Forty times a year we need the moving frame that tilts a small board camera 120° up and down inside a clear dome of 28.75 mm inner radius, centred on the tilt axis. Along that axis from the centre, fixed bearings of 5 mm bore lie from 21.3 to 24.5 mm on both sides, on arms 10 mm high that run straight aft. Seen from the front, a gear with a 6.3 mm square hole sits on the right from 17 to 21 mm, held by two 2.2 mm tapping screws 9 mm above and below the axis. The camera is a 32 mm board with holes on a 28 mm square; its rear face lies 5 mm ahead of the axis, and a connector 8 × 4 mm fills that gap, reaching 9 mm to the left. The camera's lead, 1.6 mm thick, runs aft 19 mm to the left of the centre and must wind up smoothly with the tilt. The lens would hit a wall at 126°, while the drive can push with 0.33 N m.

The load is 14 g of camera, so shape decides: a plate with trunnions, bosses and a stop, all in one. Printed PA12 does that without tooling.

The plate is 34 mm square and 6 mm thick, with a 20 × 13 mm window for the connector. Four bosses stand 2 mm proud and carry the board 5 mm ahead of the axis. Journals of 4.75 mm leave 0.25 mm of play for printed surfaces.

On the right a 6 mm square drives the gear; the two screws beside it take out the square's play. On the left is a round 8 mm hub with a lug and a 4 mm pin, 8.35 mm from the axis. The pin meets the fixed arm at 123°, after the working range and before the lens hits. There 0.33 N m acts on a lever of 4.55 mm, so the pin takes 73 N. Bending it over 1.65 mm gives 19 MPa, which PA12 stands. The lug, 4 × 4 mm, is worse off. Of the 73 N, 61 N pull it outward, 3.65 mm beside its middle, and 39.5 N push it sideways, 4.35 mm beyond the hub. At the worst corner of its root that makes 4 + 21 + 16 = 41 MPa. Printed PA12 breaks at about 48 MPa, and the root's sharp corners and the jolt of running into the stop come on top, so the lug as drawn is too weak. It must become 8 mm wide, flush with the hub: the same sum then gives 2 + 10 + 4 = 16 MPa. The camera's lead touches only the rear of the hub, so the wider lug stays clear of it.

CAD program (build123d, mm):

```python
"""Camera cradle."""

from math import radians, sin
from build123d import *

CAMERA_W = 32
CAMERA_HOLES = 28
CAMERA_BACK = 5
STOP_ANGLE, STOP_D = 123, 4  # the stop's pin meets the fixed arm before the lens meets the wall
GEAR_FROM = 17
GEAR_W = 4
SQUARE = 6
JOURNAL_D = 5
CHEEK_X, CHEEK_R = (21.3, 24.5), 5
SIDES = (1, -1)
X = Vector(1, 0, 0)
Y = Vector(0, 1, 0)
LOW = (Align.CENTER, Align.CENTER, Align.MIN)


def at(origin, z, x=None):
    """A place with its z axis along z."""
    return Plane(origin=origin, x_dir=x, z_dir=z).location


def across(y):
    """The plane square to the y axis at y, facing forward (-y)."""
    return Plane(origin=(0, y, 0), x_dir=X, z_dir=-Y)


def pin(start, way, d, length, mode=Mode.ADD):
    with Locations(at(start, way)):
        Cylinder(d / 2, length, align=LOW, mode=mode)


def hole(start, way, d, depth):
    pin(start, way, d, depth, Mode.SUBTRACT)


def block(xs, ys, zs, mode=Mode.ADD, place=Location()):
    """A box between pairs of x, y and z."""
    with Locations(place * Pos(*(sum(pair) / 2 for pair in (xs, ys, zs)))):
        Box(*(abs(b - a) for a, b in (xs, ys, zs)), mode=mode)


CAMERA_SCREWS = [(s * CAMERA_HOLES / 2, t * CAMERA_HOLES / 2) for s in SIDES for t in SIDES]
GEAR_SCREW_R = 9
STOP_R = (CHEEK_R + STOP_D / 2) / sin(radians(STOP_ANGLE))

shoulder = GEAR_FROM + GEAR_W
with BuildPart() as cradle:
    with BuildSketch(across(SQUARE / 2)):
        RectangleRounded(2 * GEAR_FROM, CAMERA_W + 2, 3)
        RectangleRounded(20, 13, 3, mode=Mode.SUBTRACT)
    extrude(amount=SQUARE)
    block((GEAR_FROM, shoulder), (-SQUARE / 2, SQUARE / 2), (-SQUARE / 2, SQUARE / 2))
    pin((-GEAR_FROM, 0, 0), -X, 8, GEAR_W)  # the camera's lead lies against this hub at full tilt
    block((-shoulder, -GEAR_FROM), (-STOP_R, 0), (-STOP_D / 2, STOP_D / 2))
    pin((-GEAR_FROM, -STOP_R, 0), -X, STOP_D, CHEEK_X[1] - GEAR_FROM - 0.5)
    for s in SIDES:
        pin((s * shoulder, 0, 0), s * X, JOURNAL_D - 0.25, CHEEK_X[1] - shoulder)
        hole((GEAR_FROM, 0, s * GEAR_SCREW_R), -X, 1.8, 10)
    for x, z in CAMERA_SCREWS:
        pin((x, 0, z), -Y, 5.5, CAMERA_BACK)
        hole((x, -CAMERA_BACK, z), Y, 1.8, CAMERA_BACK + SQUARE)

result = cradle.part
```
